Torque leaves a robot joint's strain wave gear through this part: 12 N m rated, 37 N m peak. Heights are from the joint's split.

- Seat: plane at 11.3, in a 72.8 mm lip up to 13.5. On a 68.8 mm circle: eight M2 screws (3.8 mm heads) at 22.5° and every 45° on, and a 3 mm pin at 78.75°.
- Leads of 2.4 and 1.8 mm, plugs fitted, rise on a 68.2 mm circle at 168.75° and 191.25°.
- Standing still inside: a 61.5 mm ring to height 18.5, then parts within 60 mm to 24.5.
- Gear cup: 43.2 mm across, its end face at 29, with eight M4 screws from inside on a 19.5 mm circle. A 12 mm pilot plug centres it.
- Circuit board at 33.5: two M2 screws on a 32 mm circle, at 90° and 270°.
- The surrounding link opens 73.8 mm above 13.5.
- 120 a year.

The drum has to reach round the fixed gear ring to the cup's end face, so it is a stepped bell, turned from 7075-T6 bar.

Its bore of 62.2 mm clears the fixed ring by 0.35 mm. The outside is 64.4 mm, so that the M2 heads still fit beside it. That leaves a 1.1 mm wall, yet 37 N m makes only 5 MPa of shear in it. Above the screw heads, at height 25.1, the bell steps in to a 44.8 mm bore round the cup.

The end is 4.5 mm thick, for the M4 threads. At 4.5 kN a screw, they hold 8 × 4.5 × 0.15 × 9.75 = 53 N m by friction. A 12 mm bore takes the pilot plug, and two M2 threads the board.

Below, a 2.2 mm flange fits the lip and so centres the drum. The pin's slot is long radially, so the pin clocks without centring a second time. Notches open to the rim let the leads be laid in with their plugs on.

The model, in CadQuery:

```python
"""Large output drum."""

import cadquery as cq

carrier_top = 16.5
spline_width = 5
pitch_d = 43.2
boss_circle = 19.5
gear_length = 12.5
boss_screws, boss_screw = 8, 4
drum_wall = 4.5
drum_d, drum_bore, drum_flange, drum_circle = 64.4, 62.2, 72.8, 68.8
drum_pin = 3
PILOT_FIT = 0.02
EDGE = 0.3  # lead-in on every turned edge
ROW_PLACES = 8
SOCKET_DEPTH = 13.5
RACE_HIGH = 10.5
PLATE = 0.8  # the plate on the outer race
DRUM_FLANGE_TOP = SOCKET_DEPTH
PILOT_SEAT = 12
DRUM_PIN_ANGLE = 78.75
PIN_PLAY, PIN_FLOAT = 0.02, 0.2  # of a pin across and along its radial slot, so that only the flange centres the drum
LEAD_ANGLES = (168.75, 191.25)
LEAD_NOTCH = 2.5
BOARD_CIRCLE = 32
BOARD_SCREW = 2
CLEARANCE = 2.2

spline_top = carrier_top + spline_width
gear_face = carrier_top + gear_length
drum_step = spline_top + 3.6
drum_top = gear_face + drum_wall
output_lead_circle = drum_circle - 0.6


def open_slots(circle, first, span, count, width):
    """Slots from a circle out through the rim."""
    return (
        cq.Workplane("XY", origin=(0, 0, RACE_HIGH))
        .polarArray(circle / 2 + 6, first, span, count)
        .slot2D(12 + width, width)
        .extrude(DRUM_FLANGE_TOP - RACE_HIGH)
    )


low, neck = RACE_HIGH + PLATE, pitch_d + 1.6
flange_r = (drum_flange - PILOT_FIT) / 2
drum_r, bore_r = drum_d / 2, drum_bore / 2
neck_r, neck_bore_r = neck / 2 + 1.6, neck / 2
seat_r = PILOT_SEAT / 2
shoulder = drum_step + 1.6

profile = [
    (flange_r - EDGE, low),
    (flange_r, low + EDGE),
    (flange_r, DRUM_FLANGE_TOP - EDGE),
    (flange_r - EDGE, DRUM_FLANGE_TOP),
    (drum_r, DRUM_FLANGE_TOP),
    (drum_r, shoulder - EDGE),
    (drum_r - EDGE, shoulder),
    (neck_r, shoulder),
    (neck_r, drum_top - EDGE),
    (neck_r - EDGE, drum_top),
    (seat_r + EDGE, drum_top),
    (seat_r, drum_top - EDGE),
    (seat_r, gear_face + EDGE),
    (seat_r + EDGE, gear_face),
    (neck_bore_r, gear_face),
    (neck_bore_r, drum_step + EDGE),
    (neck_bore_r + EDGE, drum_step),
    (bore_r, drum_step),
    (bore_r, low + EDGE),
    (bore_r + EDGE, low),
]

drum = cq.Workplane("XZ").polyline(profile).close().revolve(360, (0, 0, 0), (0, 1, 0))

drum = drum.cut(
    open_slots(output_lead_circle, LEAD_ANGLES[0], LEAD_ANGLES[1] - LEAD_ANGLES[0], 2, LEAD_NOTCH)
).cut(
    open_slots(drum_circle - 2 * PIN_FLOAT, DRUM_PIN_ANGLE, 360, 1, drum_pin + PIN_PLAY)
)

drum = (
    drum.faces(">Z").workplane(origin=(0, 0, 0))
    .polarArray(boss_circle / 2, 0, 360, boss_screws)
    .hole(boss_screw, drum_wall)
)
drum = (
    drum.faces(">Z").workplane(origin=(0, 0, 0))
    .pushPoints([(0, BOARD_CIRCLE / 2), (0, -BOARD_CIRCLE / 2)])
    .hole(BOARD_SCREW, drum_wall)
)
drum = (
    drum.faces(">Z").workplane(offset=DRUM_FLANGE_TOP - drum_top, origin=(0, 0, 0))
    .polarArray(drum_circle / 2, 180 / ROW_PLACES, 360, ROW_PLACES)
    .hole(CLEARANCE, DRUM_FLANGE_TOP - low)
)

result = drum
```
